- Joins a corrugated exhaust hose to the spigot under an air tool's handle.
- Datum: the spigot's root; distances run away from the handle.
- Spigot: 25 mm in diameter, with a barb of 27 mm from 4 to 5 mm, tapering to 24.5 mm at its end at 8 mm.
- Beside the spigot's root stand two screw heads, 1.65 mm high and 15.3 mm from its axis at the nearest.
- Hose: soft polyethylene, starts at 19 mm, 25 mm over its ribs and 22.8 mm between them, ribs 3 mm apart, 21.6 mm inside.
- Between the two lies a supply fitting, 20.8 mm over its corners, with exhaust air flowing round it.
- To reach that fitting with a spanner, the user pulls this part off the spigot and pushes it back by hand.
- Oily air at up to 0.7 bar, which pushes the joint apart with at most 34 N; also the hose's tugging and bending.
- 4,000 a year.

It must stretch over a barb by hand and live in oil mist, so it is nitrile rubber, compression moulded in one piece.

The inside copies both neighbours 0.5 mm undersize. A groove closes behind the spigot's barb, and beads catch between the first three ribs of the hose. The shapes alone don't hold the joint. With rubber of 5 MPa modulus and no band round it, 0.7 bar widens the 24.5 mm mouth by 8%, to 26.4 mm: it lifts off the 25 mm spigot, leaks, and keeps only 0.3 mm of hold behind the barb against the 34 N. So a cable tie, 4.8 mm wide, goes round each end. The one on the spigot is releasable and lies from 2 to 7 mm, with its head turned away from the screw heads. The one on the hose is a plain tie and lies from 21 to 26 mm, over the second and third ribs. Pulled to 50 N, each presses with 0.7 MPa, ten times the air's pressure. The soft hose would give way under its tie, so the hose's designer is asked for a steel sleeve in the hose's end, 21.6 mm outside, 0.5 mm thick and 9 mm long. It goes in before the supply fitting is crimped to its own hose, as its 20.6 mm bore doesn't pass the fitting's 20.8 mm corners. The user opens the releasable tie to reach the fitting, and pulls it tight again afterwards. The pull-off force is to be tested.

The length is 28 mm: 8 mm on the spigot, 9 mm on the hose and 11 mm between them. The free stretch is at least 24 mm inside, which leaves the exhaust a path round the fitting.

With 30 mm outside, the wall is 1.75 mm over the barb and 2.75 mm over the ribs.

The undercuts come off the mould's core by stretching. The worst is a 22.3 mm bead over the core's 26.5 mm shoulder, 19%, which the rubber can take. The outer edge at the hose end is rounded by 1 mm.

The part in CadQuery (millimetres):

```python
"""Cuff."""

import cadquery as cq

COVER_T = 3
SPIGOT_D = 25
SPIGOT_L = 11
HOOK_D = 27
HOOK_Z = 7
CUFF_D, CUFF_L = 30, 28
CUFF_RIBS, STRETCH = 3, 0.5  # ribs that the cuff grips, and its undersize
DUCT_D = 25
DUCT_ROOT = 22.8
RIB_PITCH = 3
DUCT_FROM = COVER_T + CUFF_L - CUFF_RIBS * RIB_PITCH

SPIGOT = [
    (SPIGOT_D, COVER_T),
    (SPIGOT_D, HOOK_Z),
    (HOOK_D, HOOK_Z),
    (HOOK_D, HOOK_Z + 1),
    (SPIGOT_D - 0.5, SPIGOT_L),
]  # its barb holds the cuff


def ribs(first, last, root):
    """Diameters and distances along the exhaust hose."""
    return [(d, RIB_PITCH * (k + quarter / 4)) for k in range(first, last) for quarter, d in enumerate((DUCT_D, DUCT_D, root, root))]


beads = [(d, DUCT_FROM + z) for d, z in ribs(0, CUFF_RIBS, DUCT_ROOT)]  # they catch between the hose's ribs
bore = [(d - STRETCH, z - COVER_T) for d, z in SPIGOT + beads] + [(DUCT_D - STRETCH, CUFF_L)]

cuff = (  # cable ties go round it from 2 to 7 mm and from 21 to 26 mm
    cq.Workplane("XZ")
    .polyline([(d / 2, z) for d, z in [(CUFF_D, 0), (CUFF_D, CUFF_L)] + bore[::-1]])
    .close()
    .revolve(360, (0, 0, 0), (0, 1, 0))
    .faces(">Z")
    .edges(cq.selectors.RadiusNthSelector(-1))
    .fillet(1)
)

result = cuff
```
